A bolted hatch gives access to the voltage taps of a flameproof transformer. We need the short upright duct that joins the hatch's flange to the tank roof, 300 a year.

The roof is an arch with an outer radius of 452 mm; measure heights from its axis, which runs along the tank. It has a 170 mm square opening with 18 mm corners, centred under the hatch. The flange is a 300 mm square plate whose underside lies 489 mm above the axis. Its 12 bolts stand on a 261 mm square. A hand with a spanner works through the duct.

The tank is water tested at 1.5 MPa, which also lifts the hatch lid with about 64 kN. All seams must be tight against flame.

The duct surrounds a square opening and carries pressure on flat walls, so I saw it from square hollow section in S355, 200 mm outside with 12 mm walls. That has no seams of my own to prove.

As a plain frame, a wall 176 mm wide sees 1.5 × 176² / 12 = 3,870 Nmm per mm, or 161 MPa. An 8 mm wall of the same outside size would reach about 400 MPa. The lid's 64 kN adds only about 7 MPa.

The bore of 176 mm clears the roof's opening by 3 mm a side. The piece is 45.6 mm high at its longest. The two walls that cross the arch are milled to a radius of 452 mm, which leaves 37 mm of height at the crown. The other two end flat: their inner edges touch the roof and their outer edges stand 2.6 mm off it, which opens a groove for the weld.

It stands on the roof and not in it, so the section's rolled tolerance doesn't matter.

CAD program (FreeCAD, mm):

```python
"""Hatch neck. z = 0 is the foot of its flat walls, 443.4 above the arch's axis. Two walls are coped to the arch. It stands on the roof, so that its rolled size need fit no opening."""

from math import sqrt

import FreeCAD as App
import Part
from FreeCAD import Vector

AXIS_Z = 650  # middle of the tank above the ground
ARCH_RISE = 92
SHELL_R = 452
HATCH_Z = 1231
NECK_W = 200
NECK_T = 12
NECK_R = 18
NECK_BORE = NECK_W - 2 * NECK_T
NECK_RISE = round(sqrt(SHELL_R**2 - (NECK_BORE / 2) ** 2), 1)  # its foot, from the roof's centre
NECK_H = HATCH_Z - AXIS_Z - ARCH_RISE - NECK_RISE


def plate(length, width, thickness, corner):
    piece = Part.makeBox(length, width, thickness, Vector(-length / 2, -width / 2, 0))
    uprights = [e for e in piece.Edges if abs(e.CenterOfMass.z - thickness / 2) < 1e-6]
    return piece.makeFillet(corner, uprights)


neck = plate(NECK_W, NECK_W, NECK_H, NECK_R)
neck_opening = plate(NECK_BORE, NECK_BORE, NECK_H, NECK_R - NECK_T)
neck = neck.cut(neck_opening)

shell = Part.makeCylinder(SHELL_R, 2 * NECK_W)
shell.Placement = App.Placement(Vector(-NECK_W, 0, -NECK_RISE), App.Rotation(Vector(0, 1, 0), 90))
neck = neck.cut(shell)

result = neck.removeSplitter()
Part.show(result)
```
